Needed: the outer skin of a shin strut that the wearer's other leg brushes against. One design should serve both legs, 600 a year.

Heights are off the strut's flat face, z is down from the knee axis. The strut is 45 mm wide, with a round end at z = 288.

- On the face lie a 2 mm plate from the round end to z = 201; a shell root 6.5 mm high from z = 201 to 89, which covers the strut's width and runs on past its front edge; and a steel knee cheek 3 mm high, 32 mm wide, down to z = 88. Above z = 40 the cheek widens toward a 62 mm round head about the knee axis, and is 38 mm wide at z = 27. Four M3 button heads stand 1.65 mm off it, at y = ±10, z = 57 and 78.
- A 62 mm dial turns about the knee axis, from 3.2 mm up.
- Length button: 38 x 14 mm, rounded ends, centred at z = 255. Its top is 13.3 mm up and sinks 3.8 mm. A fingertip must reach it; a flat surface must not press it.
- Two 5 mm dowels in the cheek, at z = 54 and 80, must not work out.
- M3 countersunk screws: y = ±18, z = 257; y = 0, z = 67 and 99.
- Nothing higher than 14 mm. Sweat, wiping.

The cover hides uneven hardware under one smooth skin. PC-ABS is tough and moulds well in thin walls, and 600 a year carries a two-part mould. Being symmetrical, one cover fits both legs.

Its face stands 9.8 mm off the strut, with 7 mm rounded edges toward the other leg. The side walls are 2.5 mm and the face 3.3 mm. The well, bosses, rib and the steps over plate and root have 1 degree of draft, and so have the side walls and the 3 mm step round the cheek. Beside the cheek the walls run straight for 2.9 mm outside and 2.1 mm inside before they curve in, over the plate for 0.9 mm outside and 0.1 mm inside. Without draft, walls and step would rub along the mould over all of that height as the cover comes out. The degree moves them by only about 0.05 mm. Over the shell's root 3.3 mm is left, and the inside steps down to the lower plate and round the cheek with 0.4 mm to spare.

The button sits in a 39 x 15 mm well. A sloping rim round it rises to 13.8 mm, half a millimetre above the button, so a table edge or a knee rests on the rim.

The top ends in an arc 1 mm clear of the dial. Under the skin a 1.8 mm rib stands over both dowels and keeps them in. Bosses carry three of the screws down to the plate and the cheek, and their heads are sunk 3 mm to suit short screws.

The part in build123d (millimetres):

```python
"""Shin cover. The knee axis is the x axis and z points up, so places below the knee have negative z. The strut's flat face lies at x = -3.2, and heights off it run toward -x."""

import math
from build123d import *

CLEAR = {3: 3.4, 4: 4.5, 8: 9}
SUNK_HEAD = 2.24  # ISO 10642: head diameter over thread diameter
BAR_T = 6
BAR_PLAY = 0.4
GIB_T = 2
STRUT_W = 45
COVER_FACE = -13
COVER_EDGE = 7
STRUT_HALF = STRUT_W / 2
LID = -(BAR_T + BAR_PLAY) / 2  # the strut's flat face
COVER_SCREW_Y = 18
SHIN_NOSE = -288
SHIN_TOP = -46
SHIN_COVER_SCREWS = [(-COVER_SCREW_Y, -257), (COVER_SCREW_Y, -257)]
SHIN_ROOT_SCREW = (0, -99)
COVER_SCREW_SINK, ROOT_SCREW_SINK, SHIN_COVER_TOP = 3, 0.2, -27
COVER_WALL, BOSS_WALL, DRAFT = 2.5, 1.8, 1
SHIN_LOCK_Z = -255
BUTTON_L = 38
BUTTON_W = 14
BUTTON_TOP = -16.5
WELL_L = BUTTON_L + 1
WELL_W = BUTTON_W + 1
GUARD_TOP, GUARD_W, GUARD_SLOPE = BUTTON_TOP - 0.5, 3, 12  # a rim round the well: only a fingertip reaches the button
CHEEK_R = 31
CHEEK_T = 3
CHEEK_HALF = 16
CHEEK_END = -88
TONGUE_SCREW = (0, -67)
DIAL_R = 31
LINER_T = 2
ROOT_WALL = 4.5
ROOT_T = LINER_T + ROOT_WALL
SHIN_ROOT = (-201, -89)


def outline(corners):
    """A flat face through corners (u, v, radius)."""
    points, runs = [Vector(c[0], c[1]) for c in corners], []
    for k, (point, corner) in enumerate(zip(points, corners)):
        back, on = (points[k - 1] - point).normalized(), (points[(k + 1) % len(points)] - point).normalized()
        if corner[2]:
            half = math.acos(back.dot(on)) / 2
            reach = corner[2] / math.tan(half)
            runs.append([point + back * reach, point + (back + on).normalized() * corner[2] * (1 / math.sin(half) - 1), point + on * reach])
        else:
            runs.append([point])
    edges = []
    for run, following in zip(runs, runs[1:] + runs[:1]):
        if len(run) == 3:
            edges.append(Edge.make_three_point_arc(*run))
        if (following[0] - run[-1]).length > 1e-6:
            edges.append(Edge.make_line(run[-1], following[0]))
    return face_up(edges)


def face_up(edges):
    face = Face(Wire(edges))
    return face if face.normal_at().Z > 0 else -face


def both_sides(corners):
    return corners + [(-u, v, r) for u, v, r in reversed(corners)]


def span(u0, u1, v0, v1, radius=0):
    return outline([(u0, v0, radius), (u1, v0, radius), (u1, v1, radius), (u0, v1, radius)])


def side(x):
    return Plane.YZ.offset(x)


def on_side(x, spots, way):
    """Places at spots (y, z) of a face that looks along way * x."""
    return [Plane((x, y, z), (0, 0, 1), (way, 0, 0)).location for y, z in spots]


def shin_strut_outline(top=SHIN_TOP):
    return outline(both_sides([(STRUT_HALF, SHIN_NOSE, STRUT_HALF), (STRUT_HALF, top, COVER_EDGE + 1)]))


def cover_skin(shape, lock_z, screws, root_screw):
    """The other half of a strut as it shows, with the button's well and its guard."""
    with BuildPart() as skin:
        with BuildSketch(side(LID)):
            add(shape)
        extrude(amount=COVER_FACE - LID, taper=DRAFT)
        fillet(skin.edges().group_by(Axis.X)[0], COVER_EDGE)
        with BuildSketch(side(COVER_FACE)):
            with Locations((0, lock_z)):
                SlotOverall(WELL_L + 2 * GUARD_W, WELL_W + 2 * GUARD_W, rotation=90)
        extrude(amount=GUARD_TOP - COVER_FACE, taper=GUARD_SLOPE)
        fillet(skin.edges().group_by(Axis.X)[0], GUARD_W / 2)
        with BuildSketch(side(LID)):
            with Locations((0, lock_z)):
                SlotOverall(WELL_L, WELL_W, rotation=90)
        extrude(amount=GUARD_TOP, taper=-DRAFT, mode=Mode.SUBTRACT)
        with Locations(*on_side(COVER_FACE + COVER_SCREW_SINK, screws, -1), *on_side(COVER_FACE + ROOT_SCREW_SINK, [root_screw], -1)):
            CounterSinkHole(CLEAR[3] / 2, 3 * SUNK_HEAD / 2, counter_sink_angle=90)
    return skin.part


def cored(skin, nose, end, root, lock_z, screws):
    """A cover is hollow from its nose up to end. It lies on the 2 mm plate and bridges the shell's root."""
    half, boss = STRUT_HALF - COVER_WALL, 3 * SUNK_HEAD + 2 * BOSS_WALL
    with BuildPart() as hollow:
        with BuildSketch(side(LID)):
            add(outline(both_sides([(half, nose + COVER_WALL, half), (half, end, COVER_EDGE)])))
        extrude(amount=-ROOT_T, taper=DRAFT)
        fillet(hollow.edges().group_by(Axis.X)[0], COVER_EDGE - COVER_WALL)
        with BuildSketch(side(LID)):  # the walls round dial and well, and the screws' bosses
            Circle(DIAL_R + 1 + COVER_WALL)
            if TONGUE_SCREW in screws:  # a rib keeps the knee's dowels in
                add(span(-BOSS_WALL / 2, BOSS_WALL / 2, CHEEK_END + 2, -DIAL_R))
            with Locations((0, lock_z)):
                SlotOverall(WELL_L + 2 * BOSS_WALL, WELL_W + 2 * BOSS_WALL, rotation=90)
            for y, z in screws:
                with Locations((y * STRUT_HALF / COVER_SCREW_Y, z)):
                    SlotCenterToCenter(2 * (STRUT_HALF - COVER_SCREW_Y), boss) if y else Circle(boss / 2)
        extrude(amount=-ROOT_T, taper=-DRAFT, mode=Mode.SUBTRACT)
    with BuildPart() as cover:
        add(skin)
        add(hollow.part, mode=Mode.SUBTRACT)
        for start, depth in ((nose - 1, GIB_T), (root[0], ROOT_T)):
            with BuildSketch(side(LID)):
                add(span(-STRUT_W, STRUT_W, start, root[1]))
            extrude(amount=-depth, taper=DRAFT, mode=Mode.SUBTRACT)
    return cover.part


def shin_cover_skin():
    with BuildPart() as skin:
        add(cover_skin(shin_strut_outline(0), SHIN_LOCK_Z, SHIN_COVER_SCREWS + [TONGUE_SCREW], SHIN_ROOT_SCREW))
        with BuildSketch(side(LID)):  # it ends under the dial
            Circle(DIAL_R + 1)
        extrude(amount=COVER_FACE, taper=-DRAFT, mode=Mode.SUBTRACT)
        split(bisect_by=Plane((LID, 0, SHIN_COVER_TOP), z_dir=(math.tan(math.radians(DRAFT)), 0, -1)))
    return skin.part


def knee_outline(radius, half, end, corner, blend):
    with BuildSketch() as shape:
        Circle(radius)
        add(span(-half, half, end, 0, corner))
        fillet(shape.vertices().filter_by(lambda v: -radius < v.Y < -radius / 2), blend)
    return shape.sketch


def cheek_outline(grow=0):
    return knee_outline(CHEEK_R + grow, CHEEK_HALF + grow, CHEEK_END - grow, 4 + grow, 30 - grow)


with BuildPart() as cover:
    add(cored(shin_cover_skin(), SHIN_NOSE, SHIN_COVER_TOP - COVER_WALL, SHIN_ROOT, SHIN_LOCK_Z, SHIN_COVER_SCREWS + [TONGUE_SCREW]))
    for depth in (0, CHEEK_T):  # room for the inner cheek: 0.4 at its outer face, and wider toward the strut by the draft
        with BuildSketch(side(LID - depth)):
            add(cheek_outline(0.4 + (CHEEK_T - depth) * math.tan(math.radians(DRAFT))))
    loft(mode=Mode.SUBTRACT)

result = cover.part
```
